A frameless brushless motor drives a wafer rotor directly at 2,000 rpm. This body holds the motor's stator and joins the two end bells that carry the bearings. Lengths run from its front face.

- Stator: steel, 120 mm in diameter, from 15 to 105 mm. Its windings stand out 8 mm at each end, 112 mm across.
- End bells: at 0 and 120 mm. Each has a 119.96 mm spigot 4 mm long, a 146 mm flange and four M5 screws on a 133 mm circle.
- Torque: 3.6 N m, peak 9 N m, between 20 and 80 °C. The stator must neither turn nor creep.
- Cable: an M12 × 1.5 gland on top, at 109 mm, 15 mm across flats.
- Heat from the windings must get out through the body, into damp air.
- The assembled motor is lowered through an opening 168 mm wide.
- Number needed: 120 a year.

The stator needs a grip that survives heat, and the windings need a path for theirs. Aluminium 6061 conducts well and is turned from tube.

The seat is 119.82 mm, so the stator is shrunk in with 0.18 mm of interference. Aluminium grows more than steel: 60 K of warming costs (23 − 12) × 10⁻⁶ × 120 × 60 = 0.08 mm and leaves 0.10 mm. At 130 °C the bore opens by about 0.3 mm, enough for the stator to drop in. A 116 mm lip stops it at the right depth and clears the windings by 2 mm.

Each end has a 120 mm recess that centres a bell. The wall there is 13 mm, which leaves 4 mm of metal on both sides of the M5 threads. The 146 mm outside matches the bells and passes the opening.

An 18 mm spot face gives the gland a flat seat on the round body. The outside is anodised against damp; the bore is masked, because a coating would change the fit.

CAD program (CadQuery, mm):

```python
"""Motor housing, drawn standing on its rear end: the front face is at Z0, the body runs toward -Z, and +Y is up in the machine."""

import cadquery as cq

MOTOR_D, STATOR_D, HOUSING_LENGTH = 146, 120, 120
STATOR_SHRINK = 0.18
STATOR_LENGTH = 90
MOTOR_GLAND_R, MOTOR_GLAND_AT, GLAND_SPOT_FACE = MOTOR_D / 2 - 2, HOUSING_LENGTH - 11, 18
BELL_CIRCLE = 133
BELL_TAP = 16
M12_FINE = (12, 1.5)
PORT_DEPTH = 14


def half_section(points):
    """The section of a turned piece, as (radius, depth below its face)."""
    return cq.Workplane("XZ").polyline([(r, -depth) for r, depth in points]).close()


def bolt_circle(plane, diameter, count=4):
    return plane.polarArray(diameter / 2, 180 / count, 360, count)


STATOR_R, STATOR_STOP = STATOR_D / 2, (HOUSING_LENGTH - STATOR_LENGTH) / 2
STATOR_SEAT = [(STATOR_R - STATOR_SHRINK / 2, STATOR_STOP + run) for run in (0, STATOR_LENGTH)]
HOUSING_INSIDE = [
    (STATOR_R, 0),
    (STATOR_R, 6),
    (STATOR_R - 2, 6),
    (STATOR_R - 2, STATOR_STOP),
    *STATOR_SEAT,
    (STATOR_R, HOUSING_LENGTH - STATOR_STOP + 1),
    (STATOR_R, HOUSING_LENGTH),
]
GLAND_SEAT = cq.Workplane("XZ", origin=(0, MOTOR_GLAND_R, -MOTOR_GLAND_AT))

top = cq.Workplane("XY")
bottom = cq.Workplane("XY", origin=(0, 0, -HOUSING_LENGTH))

housing = (
    half_section([*HOUSING_INSIDE, (MOTOR_D / 2, HOUSING_LENGTH), (MOTOR_D / 2, 0)])
    .revolve(360, (0, 0, 0), (0, 1, 0))
    .cut(bolt_circle(top, BELL_CIRCLE).circle(5 / 2).extrude(-BELL_TAP))
    .cut(bolt_circle(bottom, BELL_CIRCLE).circle(5 / 2).extrude(BELL_TAP))
    .cut(GLAND_SEAT.circle(GLAND_SPOT_FACE / 2).extrude(-3))
    .cut(GLAND_SEAT.circle(M12_FINE[0] / 2).extrude(PORT_DEPTH))
)

result = housing
```
